Five posts hold the roof of a quadcopter frame 23 mm above its deck, which makes 2,000 posts a year. Both plates are flat laminate with 3.2 mm holes.

Measured from each end face, an M3 screw enters along the axis by up to 5.5 mm. It is tightened to 0.8 N m, and the post must stand that many times over, since pilots take the frame apart after crashes. One post also drops through a 6.2 mm bore in a plastic mount, and a cable tie is drawn round it there, centred 6.7 mm above the deck.

The craft lands in wet grass. Every gram is carried in flight, so take off what the screws don't need.

Repeated tightening asks for a strong thread in a light piece. 7075-T6 gives both. The post is turned from 6 mm bar, tapped at both ends and anodised against the wet.

The ends are 5.8 mm across, which spreads the clamp force on the laminate and still passes the 6.2 mm bore. Between them the post narrows to 4.4 mm. This saves weight and gives the cable tie a place to lie.

The waist can't go much thinner, because the threads reach into it and leave 0.7 mm of wall outside an M3 thread. At 0.8 N m the screw clamps with about 1,330 N. Over 8.1 mm² of wall that is at most 164 MPa, about a third of the alloy's yield strength.

The threads are 7 mm deep for 5.5 mm of screw, in holes drilled 8.5 mm. The middle stays solid.

CAD program (CadQuery, mm):

```python
"""Standoff."""

import math
import cadquery as cq

STANDOFF_L = 23
LEAD_IN = 0.3  # chamfer at the mouths of the threaded holes
M3 = 3
M3_CORE = 2.5
STANDOFF_END_D, STANDOFF_END_L = 5.8, 2.3
STANDOFF_D, STANDOFF_CONE_L = 4.4, 1.4
STANDOFF_BREAK = 0.2
STANDOFF_THREAD_L, STANDOFF_DRILL_L = 7, 8.5

end, waist, cut = STANDOFF_END_D / 2, STANDOFF_D / 2, STANDOFF_BREAK
point = M3_CORE / 2 / math.tan(math.radians(59))
half = [(0, STANDOFF_DRILL_L + point), (M3_CORE / 2, STANDOFF_DRILL_L), (M3_CORE / 2, STANDOFF_THREAD_L), (M3 / 2, STANDOFF_THREAD_L),
        (M3 / 2, LEAD_IN), (M3 / 2 + LEAD_IN, 0), (end - cut, 0), (end, cut), (end, STANDOFF_END_L), (waist, STANDOFF_END_L + STANDOFF_CONE_L)]
standoff = (
    cq.Workplane("XZ")
    .polyline(half + [(r, STANDOFF_L - z) for r, z in reversed(half)])
    .close()
    .revolve(360, (0, 0, 0), (0, 1, 0))
)

result = standoff
```
